Electricians wire and set a servo drive through this panel. Take x from the heat sink's outer side, y up from its foot, z forward from the joint with the case. The panel covers x 23 to 78. Case ribs lie within 5.95 to 8.05 behind the joint and reach 4.5 to 4.9 in from top and bottom of the case, which is 168 high and inside runs from x 36.5 to 76; they must hold it without screws. Ten mains terminals stand at x 33.5, y 27.5 to 96.1, their wires leaving to the left. Sockets face forward at z 7.4, x 58.7, y 8 to 112. A display board with its back at z 2.7 has digits centred on x 50.5, y 149.7, and four keys at y 140, 8 apart. It is 1.6 thick and held by four 2.2 mm tapping screws, at x 30.7 and 70.3, y 122 and 137.5. A 3 mm charge lamp points forward at x 39.8, y 109.2. A window turns on 3 mm pins at y 163, z 7, and a terminal flap on 3 mm pins at x 42.8, z 10.4. Mains is behind it. On each pin a rubber friction ring, squeezed to 0.8 between panel and lid, holds the lid where it is left. 10,000 a year.

So many openings, pins and hooks call for one moulding, in flame-rated PC-ABS with 1.8 mm walls. It stands 14.5 mm forward, deep enough to sink the sockets and hide the terminals.

Two hooked tongues reach back past the case's ribs. Their barbs sit at least 0.2 behind the ribs and overlap them by at least 0.7, so the panel cannot come forward once the case is on.

The socket bay has its floor at z 7, and the socket faces stand 0.4 proud of it. The terminal opening is cut out through the left side down to a sill at z 5, which leaves the wires their way out; a small lip under the sill gives the flap a catch.

The hinge pins have flats 2.6 apart, so a lid clips on only when half open. Slits free a spring in each side of the display's hood to hold the window shut.

The model, in CadQuery:

```python
"""Front panel."""

from math import radians, sqrt, tan
import cadquery as cq

DRAFT = 0.6
SHUT_OFF = 3.5  # the lean of an edge along which a mould's halves shut on each other
DRIVE_H = 168
SINK_FACE = 36.5
CASE_WALL = 2
NOSE_W = 41.5
WALL, THIN, SEAM = 1.8, 1.5, 0.3
ROOT_R = 0.6  # at the roots of the hooks; corners between walls are rounded with half the wall
PANEL_LEFT, PANEL_RIGHT, PANEL_TOP, PANEL_D = 23, 78, 166.8, 14.5
PANEL_MID = (PANEL_LEFT + PANEL_RIGHT) / 2
WINDOW_FOOT = 133
WINDOW_HEEL = 138
SHOULDER = 4.4
RIM_T = 2.3
WINDOW_PIVOT = (163, 7)
HOOD_TOP = 159.5
HOOD_D = 11.5
CHEEK_INSET, CHEEK_W, CHEEK_R = 2.35, 3, 2.3  # carry the window's hinge pins
BAY, BAY_FLOOR = (49.7, 68, 5.9, 114), 7
FLAP_FOOT = 13.3
FLAP_TOP = 101.7
FLAP_RIGHT = 47.3
FLAP_SILL = 5
FLAP_PIVOT, KNUCKLE_R, KNUCKLE_W = (42.8, 10.4), 2.6, 3
HINGE_PIN = 3
HINGE_FLATS, CLIP_ANGLE = 2.6, 45  # a lid clips over the flats of its pins only when half open
HINGE_GAP = 0.8
SILL_LIP, SILL_LIP_H = 0.5, 0.9  # the flap's two catches snap under it and let go at about 6 N
DETENT, DETENT_SLIT = (139, 154, 5.2, 8.9), 0.8  # a dimpled spring in each side of the hood; they free the window at about 4 N
NUB_AT, NUB_R, NUB_H, NUB_L = (141, 7), 2, 0.8, 4
FLAP_ENDS, PANEL_FLANKS = ((FLAP_FOOT, 1), (FLAP_TOP, -1)), ((PANEL_LEFT, 1), (PANEL_RIGHT, -1))  # each with the way inward
TONGUE_OUT, TONGUE_IN, BARB, CATCH_AT, CATCH_W = 3.8, 6.2, 1.2, 7, 1.3
LAMP_AT, LAMP_HOLE = (39.8, 109.2), 4.5
PORT_X = 58.7
SERIAL_PORTS = (90.2, 104.4)
FEEDBACK_PORT = 23.8
SHELL_E = (30.8, 25, 16.4)
KEY_HOLE = 5.6
DIGITS_AT, DIGIT_PITCH, KEYS = 149.7, 7.5, [(PANEL_MID + 8 * (k - 1.5), 140) for k in range(4)]
BOARD_T = 1.6
DISPLAY_Z = 2.7
DISPLAY_SCREWS = [(x, z) for x in (30.7, 70.3) for z in (122, 137.5)]


def oblong(x0, x1, y0, y1, at=0):
    return cq.Workplane("XY", origin=((x0 + x1) / 2, (y0 + y1) / 2, at)).rect(x1 - x0, y1 - y0)


def hinge_pin(plane, origin, length, tilt=0):
    frame = cq.Workplane(plane, origin=origin).transformed(rotate=(0, 0, tilt))
    pin = frame.circle(HINGE_PIN / 2).extrude(length)
    return pin.intersect(frame.rect(HINGE_FLATS, 2 * HINGE_PIN).extrude(length))


def panel_block(inset, z0, z1):
    """The front's drafted width, that far inside its flanks. x is across, y up, z toward the viewer."""
    return oblong(PANEL_LEFT + inset, PANEL_RIGHT - inset, -5, DRIVE_H + 5, z0).extrude(z1 - z0, taper=DRAFT)


def across_panel(side_view, inset):
    """A side view (up, forward) carried across the front."""
    bar = cq.Workplane("YZ").polyline(side_view).close().extrude(PANEL_RIGHT + 1)
    return bar.intersect(panel_block(inset, 0, PANEL_D + 1))


def edges_across(part, z, *heights):
    """The edges that run across the front at z, near those heights."""
    return part.edges("|X").filter(
        lambda e: abs(e.Center().z - z) < 0.01 and any(abs(e.Center().y - y) < SEAM for y in heights))


def rounded_room(side_view, inset, r):
    """A room across the front, open toward the back, with its corners rounded."""
    return across_panel(side_view, inset).edges("not <Z").fillet(r)


def panel_room():
    inside, hood, top = PANEL_D - WALL, HOOD_D - WALL, HOOD_TOP - WALL
    room = rounded_room([(WALL, 0), (WINDOW_HEEL - WALL, 0), (WINDOW_HEEL - WALL - 0.1, SHOULDER - 1), (WINDOW_FOOT - 1.2, inside),
                         (WALL + 0.15, inside)], WALL, WALL / 2)
    room = room.union(rounded_room([(WINDOW_FOOT - 5, 0), (top + 0.15, 0), (top, hood), (WINDOW_FOOT - 5, hood)],
                                   THIN + SEAM + WALL, WALL / 2))
    x0, x1, y0, y1 = BAY
    bay_walls = (
        cq.Workplane("XY", origin=((x0 + x1) / 2, (y0 + y1) / 2, PANEL_D))
        .placeSketch(cq.Sketch().rect(x1 - x0 + 2 * WALL, y1 - y0 + 2 * WALL).vertices().fillet(1.5 * WALL))
        .extrude(BAY_FLOOR - WALL - PANEL_D, taper=1)
    )
    room = room.cut(bay_walls)
    rim = room.faces(">Z").val().innerWires()[0].Edges()
    return room.newObject(rim).fillet(WALL / 2)


def flap_opening(floor):
    """The terminal opening, down to that level; behind the face its ends lean in."""
    lean = WALL * tan(radians(DRAFT))
    mouth = oblong(PANEL_LEFT - 2, FLAP_RIGHT, FLAP_FOOT, FLAP_TOP, PANEL_D).extrude(-WALL, taper=DRAFT)
    throat = oblong(PANEL_LEFT - 2 + lean, FLAP_RIGHT - lean, FLAP_FOOT + lean, FLAP_TOP - lean, PANEL_D - WALL)
    return mouth.union(throat.extrude(floor + WALL - PANEL_D, taper=SHUT_OFF))


def socket_bay():
    return oblong(*BAY, PANEL_D).extrude(BAY_FLOOR - PANEL_D, taper=1).edges("not >Z").fillet(WALL / 2)


def window_nubs(length):
    """Two rounds that stand out of the inside of the window's side walls."""
    y, z = NUB_AT
    wall = THIN + z * tan(radians(DRAFT))
    spots = [(flank + way * (wall + NUB_H - NUB_R), z) for flank, way in PANEL_FLANKS]
    nubs = cq.Workplane("XZ", origin=(0, y, 0)).pushPoints(spots).circle(NUB_R).extrude(length / 2, both=True)
    return nubs.intersect(panel_block(THIN / 2, 0, PANEL_D))


pivot_y, pivot_z = WINDOW_PIVOT
catch = -CATCH_AT - CATCH_W / 2 - 0.6
sill, under = PANEL_LEFT + WALL + FLAP_SILL * tan(radians(DRAFT)), FLAP_SILL - SILL_LIP_H

p = across_panel([(0, 0), (PANEL_TOP, 0), (PANEL_TOP, RIM_T), (HOOD_TOP - 0.5, RIM_T), (HOOD_TOP - 2.5, SHOULDER),
                  (WINDOW_HEEL, SHOULDER), (WINDOW_FOOT, PANEL_D), (0.15, PANEL_D)], 0)
p = p.edges("|X and >Z").edges("<Y").fillet(1)
hood = across_panel([(WINDOW_FOOT - 5, 0), (HOOD_TOP + 0.15, 0), (HOOD_TOP, HOOD_D), (WINDOW_FOOT - 5, HOOD_D)], THIN + SEAM)
p = p.union(hood.edges("|X and >Z").edges(">Y").fillet(1))
p = edges_across(p, RIM_T, HOOD_TOP).fillet(WALL / 2)
p = p.cut(panel_room())

# hooked tongues; the lower one stands on a rib
left, right = SINK_FACE + 0.2, SINK_FACE + NOSE_W - CASE_WALL - 0.2
tongue = [(TONGUE_OUT + BARB, 0), (TONGUE_OUT + BARB, catch), (TONGUE_OUT, catch), (TONGUE_OUT, catch - 0.6),
          (TONGUE_OUT + BARB + 0.2, catch - 3), (TONGUE_IN - 0.1, catch - 3), (TONGUE_IN + 0.05, 0)]
width = oblong(left, right, 0, DRIVE_H).extrude(catch - 4, taper=DRAFT)
for side_view in (tongue, [(DRIVE_H - y, z) for y, z in tongue]):
    p = p.union(cq.Workplane("YZ").polyline(side_view).close().extrude(PANEL_RIGHT).intersect(width))
p = p.union(oblong(left - 0.2, PANEL_RIGHT - 1, TONGUE_OUT - 0.2, TONGUE_IN + 0.25, PANEL_D - 1).extrude(1 - PANEL_D, taper=DRAFT))
p = edges_across(p, 0, TONGUE_OUT + BARB, DRIVE_H - TONGUE_OUT - BARB, DRIVE_H - TONGUE_IN).fillet(ROOT_R)

# socket bay, terminal opening with its lip, lamp, digits and keys
p = p.cut(socket_bay())
p = p.cut(oblong(PORT_X - 6.8, PORT_X + 6.8, FEEDBACK_PORT - SHELL_E[0] / 2 - 0.4, SERIAL_PORTS[1] + 7.4).extrude(BAY_FLOOR))
p = p.cut(flap_opening(FLAP_SILL))
lip = (
    cq.Workplane("XZ")
    .polyline([(sill - 1, under), (sill + SILL_LIP, under), (sill, FLAP_SILL), (sill - 1, FLAP_SILL)])
    .close()
    .extrude(-DRIVE_H)
)
p = p.union(lip.intersect(flap_opening(under)))
p = p.cut(cq.Workplane("XY").pushPoints([LAMP_AT]).circle(LAMP_HOLE / 2).extrude(PANEL_D))
digits = oblong(PANEL_MID - 2.5 * DIGIT_PITCH, PANEL_MID + 2.5 * DIGIT_PITCH, DIGITS_AT - 5, DIGITS_AT + 5).extrude(HOOD_D)
p = p.cut(digits.edges("|Z").fillet(1))
p = p.cut(cq.Workplane("XY").pushPoints(KEYS).circle(KEY_HOLE / 2).extrude(HOOD_D))

# cheeks and hinge pins of the flap
for edge, way in FLAP_ENDS:
    sections = [oblong(FLAP_PIVOT[0] - 3 + less, FLAP_PIVOT[0] + 3 - less, *sorted((edge, edge - way * (2.5 - less))), z).val()
                for z, less in ((PANEL_D - WALL, 0), (FLAP_PIVOT[1] - KNUCKLE_R, 0.1))]
    p = p.union(cq.Workplane(obj=cq.Solid.makeLoft(sections, True)))  # the friction ring's seat is square
    p = p.union(hinge_pin("XZ", (FLAP_PIVOT[0], edge - way, FLAP_PIVOT[1]), -way * (1 + HINGE_GAP + KNUCKLE_W)))

# detents, cheeks and hinge pins of the window
y0, y1, z0, z1 = DETENT
for flank, way in PANEL_FLANKS:
    slit = (
        cq.Workplane("YZ", origin=(flank, 0, 0))
        .polyline([(y1, z0 - DETENT_SLIT), (y0 - DETENT_SLIT, z0 - DETENT_SLIT), (y0 - DETENT_SLIT, z1 + DETENT_SLIT),
                   (y1, z1 + DETENT_SLIT), (y1, z1), (y0, z1), (y0, z0), (y1, z0)])
        .close()
        .extrude(way * (THIN + 2 * SEAM + WALL))
    )
    p = p.cut(slit)
    lane = sorted((flank, flank + way * (THIN + SEAM + NUB_H)))
    p = p.cut(oblong(*lane, y0 - DETENT_SLIT, NUB_AT[0] + NUB_L, z1 + DETENT_SLIT).extrude(WALL, taper=-2))
p = p.cut(window_nubs(NUB_L + 2 * SEAM))
for flank, way in PANEL_FLANKS:
    cheek = (
        cq.Workplane("YZ", origin=(flank + way * CHEEK_INSET, 0, 0))
        .moveTo(HOOD_TOP - 0.5, pivot_z - 1.7)
        .lineTo(pivot_y - sqrt(CHEEK_R**2 - 1.7**2), pivot_z - 1.7)
        .threePointArc((pivot_y + CHEEK_R, pivot_z), (pivot_y, pivot_z + CHEEK_R))
        .lineTo(HOOD_TOP - 0.5, pivot_z + CHEEK_R)
        .close()
        .extrude(way * CHEEK_W)
    )
    p = p.union(cheek)
    p = p.union(hinge_pin("YZ", (flank + way * 0.1, pivot_y, pivot_z), way * CHEEK_INSET, -CLIP_ANGLE))

# bosses of the display board
for x, y in DISPLAY_SCREWS:
    roof = (HOOD_D if y > WINDOW_FOOT else PANEL_D) - WALL
    foot = cq.Vector(x, y, DISPLAY_Z + BOARD_T)
    p = p.union(cq.Workplane(obj=cq.Solid.makeCone(2.2, 2.3, roof + 0.3 - DISPLAY_Z - BOARD_T, foot)))
    p = p.cut(cq.Workplane(obj=cq.Solid.makeCone(0.9, 0.82, roof - DISPLAY_Z - BOARD_T, foot)))

result = p
```
